Design the shaft of a 24 V wheelchair motor that also drives the gearbox and carries a brake, 10,000 a year. From the gear-side face of its front ball bearing (12 x 32 x 10), with the brake's side positive, it meets a needle bearing for a 5 mm journal at -45 to -36 mm, a 109-tooth left-hand gear (normal module 0.8, helix 30°, shift -1, 53.12 mm away) at -34.5 to -20.5, a 12 mm lip seal at -9 to -2, laminations of 14 mm bore at 35.5 to 85.5, a commutator of 12 mm bore at 93.5 to 110.5, a 10 mm bearing at 113 to 121, and a brake hub at 147 to 154 whose 8 mm bore has a flat 3 mm from the axis. The torque peaks at 2 N m, and brake stops of 2.4 N m push it 500 N along its axis, either way.

The centres hold 115 teeth, so the pinion has six. That is too small to bore and key, so it is hobbed into the shaft itself: 8.2 mm over the tips, shifted +1, 15 mm long. Its leading end is chamfered so that it slides into mesh. At peak torque the shaft bows 0.03 mm, and straight flanks and a straight needle journal would both bear hard at their ends. So the flanks are hobbed with a crown of 0.008 mm, and the needle journal is ground with one of 0.004 mm. The program draws both straight and gives the crowns in a comment.

Behind the teeth the shaft is only 5.1 mm thick. The neck grows from there along an 18 mm radius, the path of the hob as it runs out, which also avoids a sharp step.

A 16 mm collar is the largest diameter, and the shaft steps down from it both ways, so every piece slides on from an end. The front bearing sits between this collar and a circlip groove, which take the 500 N. The laminations stop against the collar's other face.

The shaft is turned from 16MnCr5 bar. Its pinion end is case-hardened, because teeth, needles and seal lip run on it, and the journals are ground between centres. A milled flat drives the brake hub.

Each end has a 60° centre hole with a 1 mm pilot bore, 2.12 mm across at the mouth. In a plain 90° cone, 2 mm across and 1 mm deep, a 60° centre would touch only the bottom and couldn't hold the shaft true for grinding.

CAD program (CadQuery, mm):

```python
"""Armature shaft. z runs toward the brake; the brief's zero, the gear-side face of the front bearing, lies at z = 15.5."""

import math
import cadquery as cq

LEAD_IN = 0.5  # chamfer of seats and shaft ends
CENTRE_HOLE = (1, 2.12, 1.9)  # 60 degree centres for the tailstock and the grinder: pilot bore, mouth, depth
MODULE, HELIX, PRESSURE_ANGLE, SHIFT, BACKLASH = 0.8, 30, 20, 1, 0.05
PINION_TEETH = 6
PINION_TIP = 8.2
PINION_LEAD_IN = 0.8
PINION_Z = (-19.5, -4.5)
# The shaft bows 0.03 at peak torque, so the pinion's flanks are hobbed with a crown of 0.008 and the needle journal is ground with one of 0.004; both are drawn straight
RUN_OUT_D, RUN_OUT_R, HOB_R = 5.1, 1, 18  # the neck behind the pinion follows the hob as it runs out
PINION_R = PINION_TEETH * MODULE / math.cos(math.radians(HELIX)) / 2
PINION_BEARING, PINION_BEARING_Z = (5, 9, 9), -29.5  # HK0509; its needles run on the hardened journal, 420 N at peak torque
FRONT_BEARING, FRONT_BEARING_Z = (12, 32, 10), 15.5  # 6201, in the motor's pilot and close to the pinion
REAR_BEARING, REAR_BEARING_Z = (10, 26, 8), 128.5  # 6000
INPUT_SEAL = (12, 28, 7)
END_FLOAT = 0.5  # the journal stops this far short of the needle bearing's outer end, since the gearbox's gasket settles
JOURNAL_FIT = 0.01
NEEDLE_FIT = 0.005
PRESS = 0.03
FIT = 0.04
STACK_Z = 51
ARMATURE_COLLAR_D, STACK_SEAT_D, COMMUTATOR_SEAT_D, BRAKE_SHAFT_D = 16, 14, 12, 9.5
COMMUTATOR_Z = 109
THRUST_GROOVE = 11.5
THRUST_SLOT = 1.1
HEX_Z = 162.5
HEX_L = 7
HEX_BORE = 8
HEX_FLAT = 3


def polar(r, angle):
    return (r * math.cos(math.radians(angle)), r * math.sin(math.radians(angle)))


def tan(angle):
    return math.tan(math.radians(angle))


def turn(corners):
    """A turned solid about z, from corners (r, z)."""
    return cq.Workplane("XZ").polyline(corners).close().revolve(360, (0, 0, 0), (0, 1, 0))


def helical_gear(teeth, pitch_r, tip_d, shift, hand, z0, z1):
    """Involute teeth from z0 to z1; at z0 a tooth points along x."""
    alpha = math.atan(tan(PRESSURE_ANGLE) / math.cos(math.radians(HELIX)))
    base, root, tip = pitch_r * math.cos(alpha), pitch_r - (1.25 - shift) * MODULE, tip_d / 2
    thick = 2 * pitch_r / teeth * (math.pi / 2 + 2 * shift * tan(PRESSURE_ANGLE)) - BACKLASH
    flank = []
    for r in (root + (tip - root) * (k / 4) ** 1.5 for k in range(5)):
        roll = math.acos(base / r)
        flank.append((r, math.degrees(thick / 2 / pitch_r + math.tan(alpha) - alpha - math.tan(roll) + roll)))
    foot, land, step = flank[0][1], flank[-1][1], 360 / teeth
    rim = cq.Workplane("XY", origin=(0, 0, z0)).moveTo(*polar(root, -foot))
    for k in range(teeth):
        mid = k * step
        rim = (
            rim.spline([polar(r, mid - half) for r, half in flank[1:]], includeCurrent=True)
            .threePointArc(polar(tip, mid), polar(tip, mid + land))
            .spline([polar(r, mid + half) for r, half in reversed(flank[:-1])], includeCurrent=True)
            .threePointArc(polar(root, mid + step / 2), polar(root, mid + step - foot))
        )
    twist = hand * math.degrees((z1 - z0) * tan(HELIX) / pitch_r)
    return rim.close().twistExtrude(z1 - z0, twist)


def shaft_outline(steps):
    """Corners (r, z) of a shaft from rows (diameter, from, to, lead-in at from, lead-in at to)."""
    corners = []
    for d, z0, z1, first, last in steps:
        corners += [(d / 2 - first, z0), (d / 2, z0 + first)] if first else [(d / 2, z0)]
        corners += [(d / 2, z1 - last), (d / 2 - last, z1)] if last else [(d / 2, z1)]
    return corners[:1] + [c for before, c in zip(corners, corners[1:]) if math.dist(before, c) > 1e-6]


def between_centres(steps):
    """The whole half section, with a centre hole in each end."""
    start, end, (pilot, mouth, depth) = steps[0][1], steps[-1][2], CENTRE_HOLE
    hole = [(mouth / 2, 0), (pilot / 2, (mouth - pilot) / 2 / tan(30)), (pilot / 2, depth), (0, depth + pilot / 2 / tan(60))]  # corners (r, depth), with the drill's point
    return [*[(r, start + z) for r, z in reversed(hole)], *shaft_outline(steps), *[(r, end - z) for r, z in hole]]


ARMATURE_START = PINION_BEARING_Z + END_FLOAT  # the journal goes further into its needles as the screws squeeze the gasket
ARMATURE_END = HEX_Z + HEX_L
RUN_OUT_Z = PINION_Z[1] + RUN_OUT_R
HOBBED = (PINION_Z[0], RUN_OUT_Z + 0.2)


def neck_z(d):
    """Where the neck has grown to that diameter."""
    return RUN_OUT_Z + math.sqrt(HOB_R**2 - (HOB_R - (d - RUN_OUT_D) / 2) ** 2)


THRUST_GROOVE_Z = FRONT_BEARING_Z - THRUST_SLOT
SHAFT_FLAT = HEX_FLAT - FIT / 2
ARMATURE_STEPS = [
    (PINION_BEARING[0] - NEEDLE_FIT, ARMATURE_START, PINION_Z[0], LEAD_IN, 0),
    (PINION_TIP, PINION_Z[0], neck_z(PINION_TIP), 0, 0),
    (INPUT_SEAL[0], neck_z(PINION_TIP), FRONT_BEARING_Z, 0, 0),
    (FRONT_BEARING[0] + JOURNAL_FIT, FRONT_BEARING_Z, FRONT_BEARING_Z + FRONT_BEARING[2], 0, 0),
    (ARMATURE_COLLAR_D, FRONT_BEARING_Z + FRONT_BEARING[2], STACK_Z, 0, 0),
    (STACK_SEAT_D + PRESS, STACK_Z, COMMUTATOR_Z, 0, LEAD_IN),
    (COMMUTATOR_SEAT_D + PRESS / 2, COMMUTATOR_Z, REAR_BEARING_Z, 0, 0.3),  # this seat and the stack's are knurled, and drawn smooth
    (REAR_BEARING[0] + JOURNAL_FIT, REAR_BEARING_Z, REAR_BEARING_Z + REAR_BEARING[2] + 1, 0, (REAR_BEARING[0] + JOURNAL_FIT - BRAKE_SHAFT_D) / 2),
    (BRAKE_SHAFT_D, REAR_BEARING_Z + REAR_BEARING[2] + 1, HEX_Z, 0, 0),
    (HEX_BORE - FIT, HEX_Z, ARMATURE_END, 0, LEAD_IN)]

neck, tip, clear = RUN_OUT_D / 2, PINION_TIP / 2, ARMATURE_COLLAR_D / 2

blank = cq.Workplane("XY", origin=(0, 0, HOBBED[0])).circle(clear).extrude(HOBBED[1] - HOBBED[0])
pinion = helical_gear(PINION_TEETH, PINION_R, PINION_TIP, SHIFT, 1, *HOBBED)
lead_in = turn([(tip - PINION_LEAD_IN - 0.5, PINION_Z[0] - 0.5), (tip + 1, PINION_Z[0] - 0.5), (tip + 1, PINION_Z[0] + PINION_LEAD_IN + 1)])
run_out = (
    cq.Workplane("XZ")
    .moveTo(clear, neck_z(2 * clear))
    .lineTo(clear, PINION_Z[1])
    .lineTo(neck + RUN_OUT_R, PINION_Z[1])
    .tangentArcPoint((neck, RUN_OUT_Z), relative=False)
    .tangentArcPoint((clear, neck_z(2 * clear)), relative=False)
    .close()
    .revolve(360, (0, 0, 0), (0, 1, 0))
)
thrust_groove = (
    cq.Workplane("XY", origin=(0, 0, THRUST_GROOVE_Z))
    .circle(clear)
    .circle(THRUST_GROOVE / 2)
    .extrude(THRUST_SLOT)
)
flat = cq.Workplane("XY", origin=(SHAFT_FLAT, 0, HEX_Z)).box(HEX_BORE, HEX_BORE, HEX_L, centered=(False, True, False))

result = (
    turn(between_centres(ARMATURE_STEPS))
    .cut(blank)
    .union(pinion)
    .cut(lead_in)  # the teeth slide into mesh
    .cut(run_out)
    .cut(thrust_groove)
    .cut(flat)  # drives the brake hub
)
```
